- Closes the back of a robot's pedestal and holds everything that plugs in there.
- Datum: middle of the panel across, floor for height z.
- Pedestal face: 150 wide, z 36 to 400, M4 threads at x ±68, z 53, 163, 273 and 383, in a casting.
- Two heavy-duty sockets at x ±28, z 168: bodies need 35 × 65, M4 screws on 32 × 83, fitted from outside.
- Three M12 air unions at x −36, −12 and 12, z 82; earth screw M4 at x 45, z 82.
- Inside: battery board, M3 on 70 × 40 about z 340; cell holder, M3 at x ±15, z 268.
- Load: plugs pushed and pulled by hand.
- Indoor dust; 300 a year.

Everything here sits in one plane, so the panel is a flat laser-cut blank without a bend. Steel of 2 mm takes pressed-in nuts and standoffs well, and powder coating protects it. The powder is masked from the holes for nuts and standoffs and from the steel under their heads: it would make the holes too tight, and cut the earth nut off from the panel.

It measures 147 × 360 with 4 mm corners, which leaves 1.5 mm beside each flank of the pedestal's face. The M4 fixing holes are 5 mm, to allow for scatter between sheet and casting.

The socket screws come from outside, and once the panel is fitted no hand can hold a nut behind them. Their holes are therefore 5.4 mm for M4 clinch nuts, as is the earth point. Board and cell holder get 4.2 mm holes for pressed-in M3 standoffs, so no screw heads show outside. The unions pass 12.4 mm holes and are held by their own nuts.

The model, in FreeCAD:

```python
"""Connector panel. Lies flat: x across the robot, y the height over the floor, z outward."""

import FreeCAD as App
import Part
from FreeCAD import Vector

SHEET_HOLE = {3: 4, 4: 5}  # for M3 and M4 screws, wide for the scatter between sheet and casting
CLINCH = {3: (4.2, 6.3, 1.5), 4: (5.4, 7.9, 2)}  # hole, body, height
BASE_H = 400
BOX_Z = 36
PANEL_T = 2
REAR_W, REAR_H, REAR_SCREWS = 147, 360, (136, 110)
REAR_Z = (BOX_Z + BASE_H) / 2
SOCKET_Z = 168
SOCKET_PITCH = 56
SOCKET_CUT = (35, 65)
SOCKET_HOLES = (32, 83)
REAR_UNION_Z, REAR_UNION_PITCH, EARTH_AT = 82, 24, (45, 82)
BOARD_HOLES = (70, 40)
BOARD_Z = 340
HOLDER_HOLES = 30
HOLDER_Z = 268
UNION_THREAD = 12


def corners(size, x=0, y=0):
    return [(x + i * size[0] / 2, y + j * size[1] / 2) for i, j in ((-1, -1), (1, -1), (1, 1), (-1, 1))]


def rounded_plate(w, h, r, x, y):
    plate = Part.makeBox(w, h, PANEL_T, Vector(x - w / 2, y - h / 2, 0))
    return plate.makeFillet(r, [e for e in plate.Edges if e.BoundBox.ZLength > PANEL_T / 2])


REAR_POINTS = [(side * REAR_SCREWS[0] / 2, REAR_Z + k * REAR_SCREWS[1]) for side in (-1, 1) for k in (-1.5, -0.5, 0.5, 1.5)]
SOCKET_POINTS = [(side * SOCKET_PITCH / 2, SOCKET_Z) for side in (-1, 1)]
SOCKET_SCREW_POINTS = [p for x, y in SOCKET_POINTS for p in corners(SOCKET_HOLES, x, y)]
REAR_UNION_POINTS = [(k * REAR_UNION_PITCH, REAR_UNION_Z) for k in (-1.5, -0.5, 0.5)]
BOARD_POINTS, HOLDER_POINTS = corners(BOARD_HOLES, 0, BOARD_Z), [(side * HOLDER_HOLES / 2, HOLDER_Z) for side in (-1, 1)]

panel = rounded_plate(REAR_W, REAR_H, 4, 0, REAR_Z)
cuts = [rounded_plate(*SOCKET_CUT, 2, x, y) for x, y in SOCKET_POINTS]
for points, d in ((REAR_POINTS, SHEET_HOLE[4]), (SOCKET_SCREW_POINTS + [EARTH_AT], CLINCH[4][0]), (BOARD_POINTS + HOLDER_POINTS, CLINCH[3][0]), (REAR_UNION_POINTS, UNION_THREAD + 0.4)):
    for x, y in points:
        cuts.append(Part.makeCylinder(d / 2, PANEL_T, Vector(x, y, 0)))

result = panel.cut(cuts)
Part.show(result)
```
